Please design the upright that carries a delivery robot's touchscreen head. It stands between two 10 mm steel end plates, one flush with its foot and one with its top, 967 mm apart overall. The datum is the middle of its foot.

The screen's middle is 86 mm above the top and takes a 150 N push from the front. The robot's deck moves up and down around the foot in a notch 172 mm wide, open to the front, whose edge is 27 mm behind the datum.

A camera, 100 x 24 mm, looks forward 938 mm up; a buzzer sounds forward at 628 mm. An 8.4 mm cable bundle runs from foot to head, and its plugs must be reachable. Four M8 screws in the foot plate, 7.5 mm behind the datum and 42 and 64 mm either side, are tightened from above. A removable cover closes the rear. 120 a year.

Keys, plugs and cables all need a way in from behind, so a closed tube is out. The mast is a channel of 1.5 mm DC01, open to the rear, laser cut and folded; both end plates are welded in and the whole is powder coated.

At 160 x 40 mm it leaves 6 mm a side in the deck's notch, and 7 mm behind, which the cover shares. Two return lips, 28 mm wide, stiffen the open side and carry eight clinch nuts for the cover. Between them 104 mm stays open for hands and keys.

The worst section is at the lowest nuts, 98 mm up. There 150 N on a 955 mm lever is 143 N m, and with the nut holes taken out the section modulus is about 3,340 mm³: 43 MPa, which soft sheet steel bears easily.

The front has a 101.2 x 25.2 mm slot for the camera and an 8 mm hole for the buzzer. The lips are folded before the sides.

The part in build123d (millimetres):

```python
"""Mast. A channel with two return lips, open to the rear."""

from build123d import *

SHELL_T = 1.2
SHELL_TOP = 213
CLINCH_HOLE = 5.4  # M4 clinch nut
MAST_D = 40
MAST_W = 160
MAST_R = 6
MAST_T = 1.5
MAST_LIP = 28
RISER, FOOT_T, PLINTH_T, MAST_TOP = 25, 10, 15, 1229
FOOT_Z = SHELL_TOP - SHELL_T + RISER
MAST_Z = FOOT_Z + FOOT_T + PLINTH_T
MAST_H = MAST_TOP - MAST_Z
MAST_CAMERA_Z, BUZZER_Z, BUZZER_HOLE = 1200, 890, 8
MAST_SCREW_Y, COVER_SCREW_Z = 62, (360, 630, 900, 1170)
CAMERA_H = 24
MAST_CAMERA_L = 100
CUT = Mode.SUBTRACT


def rounds(d, z, points=((0, 0),), plane=Plane.XY, mode=Mode.ADD):
    """Cylinders between two heights over a plane."""
    with BuildSketch(plane.offset(min(z))) as circles:
        with Locations(*points):
            Circle(d / 2)
    extrude(circles.sketch, abs(z[1] - z[0]), dir=plane.z_dir, mode=mode)


def holes(d, z, points=((0, 0),), plane=Plane.XY):
    rounds(d, z, points, plane, CUT)


def slots(length, width, z, points=((0, 0),), plane=Plane.XY, mode=CUT):
    with BuildSketch(plane.offset(min(z))) as outline:
        with Locations(*points):
            SlotOverall(length, width)
    extrude(outline.sketch, abs(z[1] - z[0]), dir=plane.z_dir, mode=mode)


def sheet_section(points, t, r, plane):
    """Section of folded sheet: one face runs through the points, the metal lies to its left, r is the inside radius."""
    line = [Vector(*p) for p in points]
    ways = [(b - a).normalized() for a, b in zip(line, line[1:])]
    lefts = [Vector(-w.Y, w.X) for w in ways]
    mitres = [lefts[0], *((a + b) / (1 + a.dot(b)) for a, b in zip(lefts, lefts[1:])), lefts[-1]]
    other = [p + m * t for p, m in zip(line, mitres)]
    with BuildSketch(plane) as section:
        Polygon(*line, *other[::-1], align=None)
        for k in range(1, len(line) - 1):
            radii = (r + t, r) if ways[k - 1].cross(ways[k]).Z > 0 else (r, r + t)
            for corner, radius in zip((line[k], other[k]), radii):
                fillet(section.vertices().sort_by_distance(corner)[0], radius)
    return section.sketch


def fold(points, t, r, z, plane):
    extrude(sheet_section(points, t, r, plane.offset(min(z))), abs(z[1] - z[0]), dir=plane.z_dir)


def lip_points(heights):
    return [(s * MAST_SCREW_Y, z - MAST_Z) for z in heights for s in (1, -1)]


x, y = MAST_D / 2, MAST_W / 2
with BuildPart() as mast:
    fold([(-x, MAST_LIP - y), (-x, -y), (x, -y), (x, y), (-x, y), (-x, y - MAST_LIP)], MAST_T, MAST_R - MAST_T, (0, MAST_H), Plane.XY)
    slots(MAST_CAMERA_L + 1.2, CAMERA_H + 1.2, (0, x), [(0, MAST_CAMERA_Z - MAST_Z)], Plane.YZ)
    holes(BUZZER_HOLE, (0, x), [(0, BUZZER_Z - MAST_Z)], Plane.YZ)
    holes(CLINCH_HOLE, (-x, 0), lip_points(COVER_SCREW_Z), Plane.YZ)

result = mast.part
```
